The main plate of a 75 kg wheeled robot joins two axles 360 mm apart and carries everything between them; take 1,540 N at mid-span, bumps included, and 60 plates a year. From the plate's centre, x rearward, the front axle's pivot blocks are held by M6 screws at x −221 and −139, y ±17, with 6 mm dowels between, its M6 buffers sit at (−180, ±70), the rear axle by M6 screws at x 162 and 198, y ±70, and eight M6 posts stand at (−118, ±62), (−18, ±62) and (±240, ±60), while a belly box hangs from M5 screws at x −112, 0 and 112, y ±92, and electronics sit on top. Kingpins pass at (±180, ±190) and need 50 mm of free radius, because the front axle rocks and its cover screws dip to the plate; the shells, which M4 screws through the plate hold at (±50, ±203) and (±263, ±170), leave 560 by 434 mm, in dust and drips.

Everything mounts on one level, so a flat plate does it without welds. I use 6061-T6, 544 × 430 × 6 mm, laser-cut, then drilled, reamed and tapped in a jig.

Thickness comes from the threads as much as from bending. Six millimetres gives an M6 screw six turns, so rear axle, belly and electronics screw straight into the plate without nuts. At mid-span, 1,540 × 0.36 / 4 = 139 N m on a section modulus of (430 − 2 × 5) × 6² / 6 = 2,520 mm³, less the two belly holes there, gives about 55 MPa, against a yield near 240 MPa.

Each kingpin gets a notch open to the side, 108 mm wide, with its inner edge 54 mm from the axis. The kingpin's free radius runs past the plate's edge, so the notch is open there. Inner corners have a 50 mm radius, which keeps the notch from starting a crack.

A 30 mm hole passes the leads from the belly box; its edge stays square, so a rubber grommet lines it. The outline's cut edges are broken by 0.3 mm for hands.

CAD program (FreeCAD, mm):

```python
"""Frame plate. The origin is on the floor under the plate's centre, x to the rear and z up; the plate lies at z 252 to 258."""

import math
import FreeCAD as App
import Part
from FreeCAD import Vector

CLEAR = {4: 4.5, 6: 6.6}
EDGE_BREAK = 0.3  # brushed onto the outline's cut edges, which a hand meets
WHEELBASE, TRACK = 360, 380
PIVOT_L = 100
BLOCK_T = 18
BLOCK_SCREW_Y = 17
BLOCK_DOWEL_D = 6
BUFFER_Y = 70
BEAM_BOLT_X = 18
FRAME_Z, FRAME_T, FRAME_L, FRAME_W = 252, 6, 544, 430
FRAME_TOP = FRAME_Z + FRAME_T
NOTCH_R = 54
ARM_X = -68
ARM_POSTS = [(x, y) for x in (-50, 50) for y in (-62, 62)]
END_POSTS = [(x, y) for x in (-240, 240) for y in (-60, 60)]
POSTS = [(ARM_X + x, y) for x, y in ARM_POSTS] + END_POSTS
CHANNEL_SCREWS = [(-50, 203), (50, 203)]
BATTERY_HOLE = (-112, -30)
CABLE_HOLE_D = 30
BELLY_SCREWS = [(x, y) for x in (-112, 0, 112) for y in (-92, 92)]
END_BOTTOM_SCREW = (263, 170)
DRIVERS = [(x, y) for x in (-58, 58) for y in (-142, 142)]
DRIVER = ((84, 70, 30), 46)
CONTACTORS = [(-54, 27), (-54, -27)]
CONTACTOR = ((42, 40, 52), 27)
FRAME_UNITS = {"Converter": ((68, 86), (50, 40, 22), 31), "Brake chopper": ((60, -86), (70, 38, 26), 41)}
POWER_BOARD_AT = (68, 0)
POWER_BOARD_HOLES = [(x, y) for x in (-65, 65) for y in (-57, 57)]


def holes(shape, places, d):
    """Plain holes through the plate at each place."""
    return shape.cut([Part.makeCylinder(d / 2, FRAME_T, Vector(x, y, FRAME_Z)) for x, y in places])


def block(x, y, z, r):
    """A block between these limits, its upright edges rounded."""
    box = Part.makeBox(x[1] - x[0], y[1] - y[0], z[1] - z[0], Vector(x[0], y[0], z[0]))
    upright = [e for e in box.Edges if abs(e.Vertexes[0].Z - e.Vertexes[-1].Z) > 0.01]
    return box.makeFillet(r, upright)


def break_edges(sheet, size):
    """Chamfers a sheet's outline, corners and windows; round holes stay square."""
    square = []
    for e in sheet.Edges:
        if e.isClosed():
            continue
        c = e.CenterOfMass
        flat = e.BoundBox.ZLength < 0.01
        # the upright corners where the notches open into the long sides
        mouth = abs(abs(c.y) - FRAME_W / 2) < 0.01 and abs(abs(abs(c.x) - WHEELBASE / 2) - NOTCH_R) < 0.01
        if flat or mouth:
            square.append(e)
    return sheet.makeChamfer(size, square)


def span(size, middle=0):
    return middle - size / 2, middle + size / 2


BEAM_BOLTS = [(x, y) for x in (-BEAM_BOLT_X, BEAM_BOLT_X) for y in (-BUFFER_Y, BUFFER_Y)]


def quartered(x, y):
    return [(x * a, y * b) for a in (-1, 1) for b in (-1, 1)]


BLOCK_X = (PIVOT_L - BLOCK_T) / 2
BLOCK_SCREWS = [(x - WHEELBASE / 2, y) for x, y in quartered(BLOCK_X, BLOCK_SCREW_Y)]
BLOCKS = [(x - WHEELBASE / 2, 0) for x in (-BLOCK_X, BLOCK_X)]
BUFFERS = [(-WHEELBASE / 2, -BUFFER_Y), (-WHEELBASE / 2, BUFFER_Y)]
REAR_BOLTS = [(WHEELBASE / 2 + x, y) for x, y in BEAM_BOLTS]
UNITS = [*((p, *DRIVER) for p in DRIVERS), *((p, *CONTACTOR) for p in CONTACTORS), *FRAME_UNITS.values()]
UNIT_SCREWS = [(x + s * half, y) for (x, y), _, half in UNITS for s in (-1, 1)]
POWER_BOARD_SCREWS = [(POWER_BOARD_AT[0] + x, POWER_BOARD_AT[1] + y) for x, y in POWER_BOARD_HOLES]

part = block(span(FRAME_L), span(FRAME_W), (FRAME_Z, FRAME_TOP), 6)
for x, y in quartered(WHEELBASE / 2, TRACK / 2):
    part = part.cut(block(span(2 * NOTCH_R, x), span(2 * NOTCH_R + 60, y + math.copysign(30, y)), (FRAME_Z, FRAME_TOP), NOTCH_R - 4))
part = holes(part, [BATTERY_HOLE], CABLE_HOLE_D)
part = holes(part, POSTS + BLOCK_SCREWS, CLEAR[6])
part = holes(part, BLOCKS, BLOCK_DOWEL_D)
part = holes(part, quartered(*CHANNEL_SCREWS[1]) + quartered(*END_BOTTOM_SCREW), CLEAR[4] + 0.5)
for d, points in ((6, BUFFERS + REAR_BOLTS), (5, BELLY_SCREWS), (4, UNIT_SCREWS), (3, POWER_BOARD_SCREWS)):
    part = holes(part, points, d)
part = break_edges(part.removeSplitter(), EDGE_BREAK)

result = part
Part.show(result)
```
